The base of a motion seat is an X of stacked legs. This member is the upper one that runs through the crossing in one length. Distances are along its axis from the crossing.

- The legs under it end 770 mm behind and 400 mm ahead.
- A hub plate lies 15 mm above the axis, and another leg 15 mm below. M6 bolts pass upright through all three, 115 mm to each side of the crossing.
- A cylinder's foot stands 725 mm behind, held by two uprights whose inner faces are 30 mm apart. One M6 bolt passes sideways through them and this member.
- A tray's flange is bolted to its side with one M6, 350 mm ahead.
- The cylinder pulls up with as much as 600 N at its foot, and reverses constantly. Stay under half of yield.
- Dry room. One a year.

The uprights and the neighbours above and below fix the outside at 30 mm square, which leaves wall and steel to choose. The weakest section is at the rear hub bolt, where the hole cuts the top and bottom walls: 600 N × 0.61 m = 366 N m.

A 3.2 mm wall keeps a modulus of about 2.1 cm³ there, so the stress is about 175 MPa, just under half the yield of S355. A 2 mm wall keeps about 1.5 cm³ and would see some 240 MPa.

The tube is sawn square to 1,170 mm and drilled in a jig. Its wall is stiff enough to take the M6 bolts without sleeves, so their holes are a plain 6.6 mm. Fourteen 10 mm holes at 50 mm pitch lighten the sides. They sit at mid-height, where bending stress is lowest.

CAD program (CadQuery, mm):

```python
"""Upper diagonal."""

import cadquery as cq

TUBE = 30
WALL, CORNER = 3.2, 4
PITCH = 50
HALF_PITCH = PITCH // 2
LIGHT_HOLE = 10
CLEAR = 6.6  # clearance hole for M6
REAR_LEG, FRONT_LEG = 770, 400
HUB_BOLT = 115
FOOT = 725  # along a rear leg to the cylinder's lower eye
TRAY_BOLT = 350

light = [-along for along in range(175, FRONT_LEG - PITCH, PITCH)] + list(range(200, FOOT - HALF_PITCH, PITCH))
bolts = [-TRAY_BOLT, FOOT]
start, end = -FRONT_LEG, REAR_LEG
inside = TUBE - 2 * WALL


def drill(plane, places, d):
    """Through both walls."""
    return cq.Workplane(plane).pushPoints([(x, 0) for x in places]).circle(d / 2).extrude(TUBE, both=True)


# The inside of a square tube.
bore = (
    cq.Workplane("YZ", origin=(start, 0, 0))
    .rect(inside, inside)
    .extrude(end - start)
    .edges("|X")
    .fillet(CORNER - WALL)
)

tube = (
    cq.Workplane("YZ", origin=(start, 0, 0))
    .rect(TUBE, TUBE)
    .extrude(end - start)
    .edges("|X")
    .fillet(CORNER)
    .cut(bore)
    .cut(drill("XZ", light, LIGHT_HOLE))
    .cut(drill("XZ", bolts, CLEAR))
    .cut(drill("XY", [-HUB_BOLT, HUB_BOLT], CLEAR))
)

result = tube
```
